- A carriage's side wing slides along a machine bed. Beside the bed runs the leg of a fixed stand, and where the leg ends a finger could be caught as the wing comes back over it. This part removes that trap.
- Datum: the upper corner where the leg's top ends; x away from the leg, heights from the leg's top.
- Leg: 12 thick, from 5 to 17 mm outside the bed's wall. From the datum its end slopes down and forward, 75 along for 68 down.
- Bed wall: 8 thick, upright, its top at +2, running on to x = 553. The part is carried by its outer face.
- Wing: underside at +4, reaching 23 mm out from the wall's face; it travels to x = 515.
- Load: a leaning hand.
- Two per machine, 60 a year.

The danger is an edge that the wing can shear against. If the leg's top simply carries on at the same height, the wing meets no new edge and keeps the same 4 mm gap all the way.

The part is therefore a long strip of S235 welded to the wall, 550 mm long, which takes it to the wall's end and past the wing's last position. It is 15 mm thick, so its outer side lies 2 mm inside the leg's and well under the wing. A height of 25 mm leaves room for a weld below.

The near end is cut at the leg's own slope and stands 3 mm off it along x, so the joint is a narrow parallel slit that no finger enters.

Laser cutting gives the sloped end at no extra work. Both faces get a 0.3 mm chamfer, and the same piece fits either side of the bed.

CAD program (FreeCAD, mm):

```python
"""Bed filler, drawn flat: x runs from its own upper corner, 3 mm beyond the leg's; y is height, z thickness."""

import FreeCAD as App
import Part
from FreeCAD import Vector

EDGE_BREAK = 0.3  # chamfer on the cut edges of plates that are too large to tumble
STAND_X = -1215
LEG_H = 68
LEG_L = 843
LEG_SLOPE = 75
BED_X0 = -950
BED_X1 = 128
BED_L = BED_X1 - BED_X0
BED_X = (BED_X0 + BED_X1) / 2
BED_END_T = 20
END_SEAT_W = BED_END_T + 1
BED_WALL_L = BED_L - 2 * END_SEAT_W - 2
FILLER_T, FILLER_H, FILLER_GAP = 15, 25, 3  # carries the top of the stand's leg on, so that no gap closes under the saddle's wing
FILLER_X = STAND_X + LEG_L - LEG_SLOPE + FILLER_GAP
FILLER_L = BED_X + BED_WALL_L / 2 - FILLER_X


def level_edges(piece):
    return [e for e in piece.Edges if abs(e.Vertexes[0].Z - e.Vertexes[-1].Z) < 1e-6]


profile = Part.makePolygon([
    Vector(0, 0, 0),
    Vector(FILLER_H * LEG_SLOPE / LEG_H, -FILLER_H, 0),
    Vector(FILLER_L, -FILLER_H, 0),
    Vector(FILLER_L, 0, 0),
    Vector(0, 0, 0),
])
filler = Part.Face(profile).extrude(Vector(0, 0, FILLER_T))
filler = filler.makeChamfer(EDGE_BREAK, level_edges(filler))

result = filler
Part.show(result)
```
